Your part is the squeezed handle of toggle locking pliers. Take the rivet through the jaw's heel as datum, y toward the free end, and negative x toward the other handle.

- Jaw heel: 6.0 mm thick, reaching about 7 mm round the rivet, and it must swing freely.
- Link: 3.0 mm thick, on a rivet at (−10.8, 22.3).
- Release lever: 9.6 mm wide, on a rivet at (−6.3, 67.7). Its tail must be open to the thumb from the negative x side.
- Rivets: heel and link have 5.5 mm shanks with 4.5 mm ends in the far wall; the lever's has 3 mm and 2.4 mm.

The hand squeezes with up to 300 N, and the toggle passes 1,600 N from link to heel. The whole tool may weigh only 400 g. Make provision for 20,000 a year, used in damp vans.

A pressed channel in 2 mm C45, hardened to 42 HRC and plated, is light and has walls on both sides of every rivet.

Its width follows what it holds. The ears are 10.4 mm over the outside and give the heel 0.2 mm a side. At the link the walls are pressed in to 7.4 mm, again for 0.2 mm a side; without that the link could wander on its rivet. Behind it the channel widens to 14 mm, which gives the lever 10 mm of room, and to 15 mm at the tail for the palm.

The web starts 8.7 mm behind the heel's rivet, so the heel can turn between the ears. The walls are deepest at the link's rivet and fall away behind the lever's, which bares the lever's tail. The channel is open toward the other handle with no undercut, so it leaves the press tool directly. The rivet holes are stepped, larger in one wall than in the other.

CAD program (CadQuery, mm):

```python
"""Moving handle."""

import cadquery as cq
from math import cos, hypot, radians, sin

SHEET, JAW_T, LINK_T, SIDE_PLAY = 2, 6, 3, 0.2
FIXED_T = JAW_T + 2 * SIDE_PLAY  # the room between the ears: the jaw's heel, with play on both sides
CHEEK = FIXED_T / 2 + SHEET  # half the width over the ears
WAIST = LINK_T / 2 + SIDE_PLAY + SHEET  # half the width of the moving handle where it is pressed in to the link
GRIP = 7  # half the width of the moving handle at the lever
PIVOT_D, TENON_D, PIN_D, PIN_TENON_D = 5.5, 4.5, 3, 2.4
PIVOT_RIVET = (PIVOT_D, TENON_D, 2 * CHEEK)
KNEE_RIVET = (PIVOT_D, TENON_D, 2 * WAIST)
LEVER_RIVET = (PIN_D, PIN_TENON_D, 2 * GRIP)
WALL_PLAY = 0.1
HANDLE_END = 113.8
EAR_R = 6
WEB_START = 8.7
OPEN = -24
TIP_L = 9
HANDLE_TIP = 7.6
KNEE, LEVER_AT = (-10.8, 22.3), (-6.3, 67.7)
HANDLE_PINS = [((0, 0), PIVOT_RIVET), (KNEE, KNEE_RIVET), (LEVER_AT, LEVER_RIVET)]
HANDLE_ROWS = [(-7, 13, CHEEK, 4), (1, 9.8, CHEEK, 4), (9, 5.3, CHEEK, 4), (17, 2.3, WAIST, WAIST), (28, -0.5, WAIST, WAIST), (44, -2.2, 6.7, 5),
               (60, 0.1, GRIP, 5), (76, 3.2, GRIP, 5), (94, 6.3, 7.5, 5), (HANDLE_END + 1, 6.8, 7.5, 5)]
HANDLE_EDGE = [(-9.6, 7), (-14.9, 17), (-16.4, 24), (-15.5, 32), (-12.7, 46), (-11.8, 60), (-10.2, 68), (-6.8, 74.5), (-3.2, 81), (0.5, 88.5), (3, 98), (3.9, 115)]


def sizes_at(rows, y):
    """A channel's sizes at y, on smooth curves through its rows that never overshoot them."""
    rates = [[(q - p) / (b[0] - a[0]) for p, q in zip(a, b)] for a, b in zip(rows, rows[1:])]
    slopes = [rates[0], *([2 * p * q / (p + q) if p * q > 0 else 0 for p, q in zip(a, b)] for a, b in zip(rates, rates[1:])), rates[-1]]
    k = min(max(sum(row[0] <= y for row in rows), 1), len(rows) - 1)
    h = rows[k][0] - rows[k - 1][0]
    t = (y - rows[k - 1][0]) / h
    return [a + (b - a) * t * t * (3 - 2 * t) + h * t * (1 - t) * (p * (1 - t) - q * t)
            for a, b, p, q in zip(rows[k - 1], rows[k], slopes[k - 1], slopes[k])][1:]


def oval(rows, y, wall):
    """A channel's section at y, closed at the front, or the room within that wall."""
    back, half, crown = sizes_at(rows, y)
    thick = [wall * hypot(1, (b - a) / 0.02) for a, b in zip(sizes_at(rows, y - 0.01), sizes_at(rows, y + 0.01))]
    a, b, side = back - crown, OPEN + half, half - thick[1]
    return (
        cq.Workplane("XZ", origin=(0, y, 0))
        .moveTo(a, -side)
        .ellipseArc(crown - thick[0], side, -90, 90)
        .lineTo(b, side)
        .ellipseArc(half - wall, side, 90, 270)
        .close()
        .val()
    )


def channel(rows, wall=0):
    """The body of a pressed channel along y, or the room within that wall."""
    start, length = rows[0][0], rows[-1][0] - rows[0][0]
    count = round(length / 2.5)
    sections = [oval(rows, start + length * k / count, wall) for k in range(count + 1)]
    return cq.Workplane(obj=cq.Solid.makeLoft(sections))


# side view, with the ear around the pivot and the notch up to the web
ear = [(EAR_R * cos(radians(t)), EAR_R * sin(radians(t))) for t in (205, 301.5, 398)]
side = (
    cq.Workplane("XY", origin=(0, 0, -10))
    .moveTo(*ear[0])
    .spline(HANDLE_EDGE, includeCurrent=True)
    .lineTo(15, HANDLE_EDGE[-1][1])
    .lineTo(15, WEB_START)
    .lineTo(0.8, WEB_START)
    .lineTo(*ear[2])
    .threePointArc(ear[1], ear[0])
    .close()
    .extrude(20)
    .edges(cq.selectors.NearestToPointSelector((0.8, WEB_START, 0)))
    .fillet(1.2)
)

# back view, with a round tip
tip = (
    cq.Workplane("YZ", origin=(-25, 0, 0))
    .moveTo(-2 * EAR_R, -HANDLE_TIP)
    .lineTo(HANDLE_END - TIP_L, -HANDLE_TIP)
    .ellipseArc(TIP_L, HANDLE_TIP, -90, 0)
    .ellipseArc(TIP_L, HANDLE_TIP, 0, 90)
    .lineTo(-2 * EAR_R, HANDLE_TIP)
    .close()
    .extrude(50)
)

handle = channel(HANDLE_ROWS).cut(channel(HANDLE_ROWS, SHEET)).intersect(side).intersect(tip)

# rivet holes: the shank's in the near wall, the tenon's in the far one
for at, (shank, tenon, grip) in HANDLE_PINS:
    wall_plane = cq.Workplane("XY", origin=(*at, 0))
    handle = handle.cut(wall_plane.circle((shank + WALL_PLAY) / 2).extrude(grip))
    handle = handle.cut(cq.Workplane("XY", origin=(*at, 0)).circle((tenon + WALL_PLAY) / 2).extrude(-grip))

result = handle
```
